A gearmotor drives a countershaft through two equal gears, 90 mm apart, and this plate holds the motor and the near bearing of each gear. Datum is the gearbox's mounting face, on the countershaft axis. The gearbox has a 104 mm square flange, an 80 x 3 mm pilot and four M8 screws on a 120 mm circle; it reacts 400 N m. The motor gear's bearing, 68 mm outside and 9 wide, starts 3.2 mm in and takes 2 kN. The countershaft's taper bearing, 62 mm outside, has its back 11.5 mm in and takes 12 kN. Gear teeth begin at 17 mm. A gear housing lies against the far side. Four M8 screws pass through to a wall, at -41 and 152 mm along the line of shafts and 42 mm to each side of it. The bay is 106 mm high. The yearly need is 600.

Gear mesh depends on the distance between two bearing seats, so both belong in one piece and are cut in one set-up. Aluminium 6061 keeps a broad plate light, and at 15 mm it stays 2 mm short of the teeth. The laser cuts the blank, 214 x 104, and the mill faces and bores it.

At the motor, a pilot bore of 80 is 3.2 deep, and behind it the 68 mm seat runs to 12.2. The gearbox's own pilot thus shuts the bearing in. The remaining 2.8 mm floor is its shoulder. The taper bearing's seat is 61.97 mm, a press fit, and ends on a shoulder with a 55 mm bore. Between seat and pilot stands 90 - 31 - 40 = 19 mm of metal.

The four flange threads each take 400 / (4 x 0.06) = 1.7 kN. Two 6 mm dowel holes place the housing, and one further clearance hole takes the screw that holds it on the bench.

The part in build123d (millimetres):

```python
"""Motor plate. The gearbox seats on the underside, and its pilot shuts the hub bearing in; the gear case lies on top."""

import math
from build123d import *

UP = (Align.CENTER, Align.CENTER, Align.MIN)
LEAD_IN = 0.5
CLEAR = {3: 3.4, 5: 5.5, 6: 6.6, 8: 9, 10: 11}  # clearance holes, ISO 273 medium
MODULE = 3
TRANSFER_TEETH = 30
MOTOR_Y = MODULE * TRANSFER_TEETH
MOTOR_X, MOTOR_PLATE_T = 112, 15
UNIT_H, UNIT_REACH, UNIT_R = 104, 162, 8
MOUNT_SCREWS = [(y, s * 42) for y in (-41, 152) for s in (-1, 1)]
CASE_SCREW = (153, 0)
DOWEL_D = 6
DOWEL_PLAY = 0.02
PLATE_DOWELS = ((34, -44), (153, 21))
TAIL_BEARING = (25, 62, 18.25, 15, 17, 35.4, 54.8)
TAIL_SEAT_DEPTH, TAIL_SHOULDER_BORE = 11.5, 55  # DIN 5418
SEAT_PRESS = 0.03
SEAT_SHOULDER = 3
FLANGE_CIRCLE = 120
PILOT_D = 80
PILOT_L = 3
HUB_BEARING = (40, 68, 9)
RING_FLOAT = 0.2
HUB_X = MOTOR_X + PILOT_L + RING_FLOAT


def polar(radius, degrees):
    return radius * math.cos(math.radians(degrees)), radius * math.sin(math.radians(degrees))


def rims(part, radius):
    """The round edges of that radius."""
    return part.edges().filter_by(GeomType.CIRCLE).filter_by(lambda e: abs(e.radius - radius) < 0.001)


FLANGE_SCREWS = [polar(FLANGE_CIRCLE / 2, 45 + 90 * k) for k in range(4)]


def unit_outline():
    """Motor plate and gear case, with the origin on the countershaft."""
    with BuildSketch(mode=Mode.PRIVATE) as outline:
        with Locations((-UNIT_H / 2, 0)):
            RectangleRounded(UNIT_H / 2 + UNIT_REACH, UNIT_H, UNIT_R, align=(Align.MIN, Align.CENTER))
        with Locations(*MOUNT_SCREWS):
            Circle(CLEAR[8] / 2, mode=Mode.SUBTRACT)
    return outline.sketch


hub_seat, tail_seat = HUB_BEARING[1], TAIL_BEARING[1] - SEAT_PRESS
with BuildPart() as plate:
    with BuildSketch():
        add(unit_outline())
        Circle(TAIL_SHOULDER_BORE / 2, mode=Mode.SUBTRACT)
        with Locations((MOTOR_Y, 0)):
            Circle(hub_seat / 2 - SEAT_SHOULDER, mode=Mode.SUBTRACT)
            with Locations(*FLANGE_SCREWS):
                Circle(8 / 2, mode=Mode.SUBTRACT)  # M8
        with Locations(CASE_SCREW):
            Circle(CLEAR[8] / 2, mode=Mode.SUBTRACT)
        with Locations(*PLATE_DOWELS):
            Circle((DOWEL_D + DOWEL_PLAY) / 2, mode=Mode.SUBTRACT)
    extrude(amount=MOTOR_PLATE_T)
    Cylinder(tail_seat / 2, TAIL_SEAT_DEPTH, align=UP, mode=Mode.SUBTRACT)
    with Locations((MOTOR_Y, 0)):
        Cylinder(PILOT_D / 2, HUB_X - MOTOR_X, align=UP, mode=Mode.SUBTRACT)
        Cylinder(hub_seat / 2, HUB_X - MOTOR_X + HUB_BEARING[2], align=UP, mode=Mode.SUBTRACT)  # H7
    chamfer([rims(plate, d / 2).sort_by(Axis.Z)[0] for d in (PILOT_D, hub_seat, tail_seat)], LEAD_IN)

result = plate.part
```
